A block joins a prosthetic foot's spring to the leg's connector. Heights are above the sole, on the leg's axis.

- A receiver slides over its top on a sphere of 25 mm radius, centred 117.9 mm up.
- A steel pyramid sits in it: collar 22.8 mm across and 2 mm thick, its top 140 mm up; below that a 15.9 mm square spigot, 7 mm long, with 3 mm corner radii and a 0.5 mm radius at its root under the collar.
- An M10 x 14 button head screw, head 17.5 x 5.5 mm, pulls the pyramid down from below with 20 kN and needs 8 mm of thread in it.
- The spring's arm is 42 mm wide and 11 mm thick. Its top slopes down rearward at 35 degrees through 116.5 mm up, and its cut end lies 10 mm up the slope from there. The end's two corners are rounded to 12 mm radius, which leaves 18 mm of it flat.
- An M10 bolt, square to the arm and 29 mm from its end, reaches 16 mm into the block.
- Twist 50 N m; bolt pull 7.3 kN at proof load, 14.5 kN at ultimate load.
- Wet use, low mass, three-axis mills, 1,500 a year.

Low mass and a 20 kN screw pull point to 7075-T6 aluminium, anodised for the wet. The dome is turned from billet; outline and pocket are milled, and the sloping seat is cut on an angle plate.

A 16 mm square pocket, 7.5 mm deep, takes the spigot, so twist goes into flat walls and the collar seats before the spigot bottoms. Under it a 5 mm web carries the screw's head. The 20 mm counterbore has a 1 mm root radius, because that corner is in tension.

At the front, a lip 10 mm deep hooks over the arm's end and stops it turning about the single bolt. The bolt's thread is blind, tapped 18.5 mm and drilled 21 mm, so no water enters from above. The tail runs 32.5 mm behind the axis to close over that hole. The arm covers the counterbore, which cannot drain, so it needs sealant round the screw.

The part in FreeCAD (millimetres):

```python
"""Adapter."""

import math
import FreeCAD as App
import Part
from FreeCAD import Vector

BUILD_HEIGHT = 152
ARM_SLOPE = 35
SEAT_Z = 116.5  # where the upper arm's top crosses the pyramid's axis
ARM_END = 10  # the arm ends so far ahead of that crossing
PYRAMID_H = 12
COLLAR_T = 2
COLLAR_PROUD = 0.3  # within the dome's sphere, so that the receiver slides over it as it tilts
DOME_R = 25
DOME_FLAT_D = 24.4
KEY_W, KEY_R = 16, 3  # the pocket in the adapter
KEY_L, KEY_END_GAP = 7, 0.5  # the pocket's floor carries the screw's pull, and is half its diameter thick
KEY_ROOT_R = 0.5
SCREW_SEAT_Z = 125.5  # the head then clears the spring's arm by 0.4
SCREW_HOLE, SCREW_BORE = 11, 20
SCREW_BORE_R = 1  # the counterbore's root is in tension
ADAPTER_D = 41
TAIL_R, TAIL_Y, TAIL_TOP = 16, 16.5, 131  # long enough to close over the bolt's hole
TAIL_BLEND = 8  # a cutter leaves no sharp crease between round and tail
LIP_DEPTH = 10
RECESS_D = 23  # 0.2 clear of the collar
LEAD_IN = 0.3
BOLT_D = 10
BOLT_PITCH = 1.5
BOLT_FROM_END = 29
BOLT_TAPPED, BOLT_DRILLED = 18.5, 21  # blind
DRILL_ANGLE = 140
SLOPE = math.radians(ARM_SLOPE)
COLLAR_TOP = BUILD_HEIGHT - PYRAMID_H
DOME_TOP = COLLAR_TOP - COLLAR_PROUD
RECESS_FLOOR = COLLAR_TOP - COLLAR_T
POCKET_DEPTH = KEY_L + KEY_END_GAP
DOME_CENTRE = DOME_TOP - math.sqrt(DOME_R**2 - (DOME_FLAT_D / 2) ** 2)
SEAT = App.Placement(
    Vector(0, -ARM_END * math.cos(SLOPE), SEAT_Z + ARM_END * math.sin(SLOPE)),
    App.Rotation(Vector(1, 0, 0), -ARM_SLOPE),
)


def on_arm(along, below=0):
    """The point so far down the upper arm from its end, and so far under its top."""
    return SEAT.multVec(Vector(0, along, -below))


def blind_thread(d, pitch, tapped, drilled):
    """A blind tapped hole, from its mouth at z = 0 up to the drill's point."""
    core = (d - pitch) / 2
    point = core / math.tan(math.radians(DRILL_ANGLE / 2))
    thread = Part.makeCylinder(d / 2, tapped)
    drill = Part.makeCylinder(core, drilled - tapped, Vector(0, 0, tapped))
    tip = Part.makeCone(core, 0, point, Vector(0, 0, drilled))
    return thread.multiFuse([drill, tip])


def adapter_outline():
    """The adapter from above: the round under the dome, and a narrower tail for the bolt."""
    r = ADAPTER_D / 2
    tail = Vector(0, TAIL_Y, 0)
    # The blend touches both the round and the tail from outside
    y = ((r + TAIL_BLEND) ** 2 - (TAIL_R + TAIL_BLEND) ** 2 + TAIL_Y**2) / (2 * TAIL_Y)
    centre = Vector(math.sqrt((r + TAIL_BLEND) ** 2 - y**2), y, 0)
    a = centre * (r / (r + TAIL_BLEND))
    b = tail + (centre - tail) * (TAIL_R / (TAIL_R + TAIL_BLEND))
    mid = centre + ((a + b) * 0.5 - centre).normalize() * TAIL_BLEND
    a2, b2, mid2 = [Vector(-p.x, p.y, 0) for p in (a, b, mid)]
    arcs = [
        Part.Arc(a, mid, b),
        Part.Arc(b, Vector(0, TAIL_Y + TAIL_R, 0), b2),
        Part.Arc(b2, mid2, a2),
        Part.Arc(a2, Vector(0, -r, 0), a),
    ]
    return Part.Face(Part.Wire([arc.toShape() for arc in arcs]))


def make_adapter():
    far = 2 * ADAPTER_D
    body = adapter_outline().translated(Vector(0, 0, TAIL_TOP - ADAPTER_D)).extrude(Vector(0, 0, ADAPTER_D))
    dome = Part.makeCylinder(ADAPTER_D / 2, DOME_TOP - TAIL_TOP, Vector(0, 0, TAIL_TOP))
    dome = dome.common(Part.makeSphere(DOME_R, Vector(0, 0, DOME_CENTRE)))
    adapter = body.fuse(dome).removeSplitter()

    # The seat for the spring's arm, and the lip over its end
    points = [on_arm(-far, LIP_DEPTH), on_arm(-far, far), on_arm(far, far), on_arm(far), on_arm(0), on_arm(0, LIP_DEPTH)]
    arm = Part.Face(Part.makePolygon(points + points[:1]))
    adapter = adapter.cut(arm.translated(Vector(-ADAPTER_D, 0, 0)).extrude(Vector(2 * ADAPTER_D, 0, 0)))

    # Recess for the pyramid's collar, and square pocket for its spigot
    adapter = adapter.cut(Part.makeCylinder(RECESS_D / 2, DOME_TOP - RECESS_FLOOR, Vector(0, 0, RECESS_FLOOR)))
    adapter = adapter.cut(Part.makeCone(RECESS_D / 2, RECESS_D / 2 + LEAD_IN, LEAD_IN, Vector(0, 0, DOME_TOP - LEAD_IN)))
    pocket = Part.makeBox(KEY_W, KEY_W, POCKET_DEPTH, Vector(-KEY_W / 2, -KEY_W / 2, RECESS_FLOOR - POCKET_DEPTH))
    pocket = pocket.makeFillet(KEY_R, [e for e in pocket.Edges if e.BoundBox.ZLength > POCKET_DEPTH / 2])
    adapter = adapter.cut(pocket)
    pocket_rim = [
        e
        for e in adapter.Edges
        if abs(e.BoundBox.ZMin - RECESS_FLOOR) < 1e-3
        and abs(e.BoundBox.ZMax - RECESS_FLOOR) < 1e-3
        and e.BoundBox.XLength < KEY_W
    ]
    adapter = adapter.makeChamfer(KEY_ROOT_R, pocket_rim)
    adapter = adapter.cut(Part.makeCylinder(SCREW_HOLE / 2, ADAPTER_D, Vector(0, 0, DOME_TOP - ADAPTER_D)))

    # Counterbore for the pyramid's screw, which the spring's arm covers
    bore = Part.makeCylinder(SCREW_BORE / 2, ADAPTER_D, Vector(0, 0, SCREW_SEAT_Z - ADAPTER_D))
    bore = bore.makeFillet(SCREW_BORE_R, [e for e in bore.Edges if e.BoundBox.ZMin > SCREW_SEAT_Z - 1e-3])
    adapter = adapter.cut(bore)

    # Blind M10 thread for the bolt
    mouth = SEAT * App.Placement(Vector(0, BOLT_FROM_END, 0), App.Rotation())
    thread = blind_thread(BOLT_D, BOLT_PITCH, BOLT_TAPPED, BOLT_DRILLED)
    return adapter.cut(thread.transformed(mouth.toMatrix()))


result = make_adapter()
Part.show(result)
```
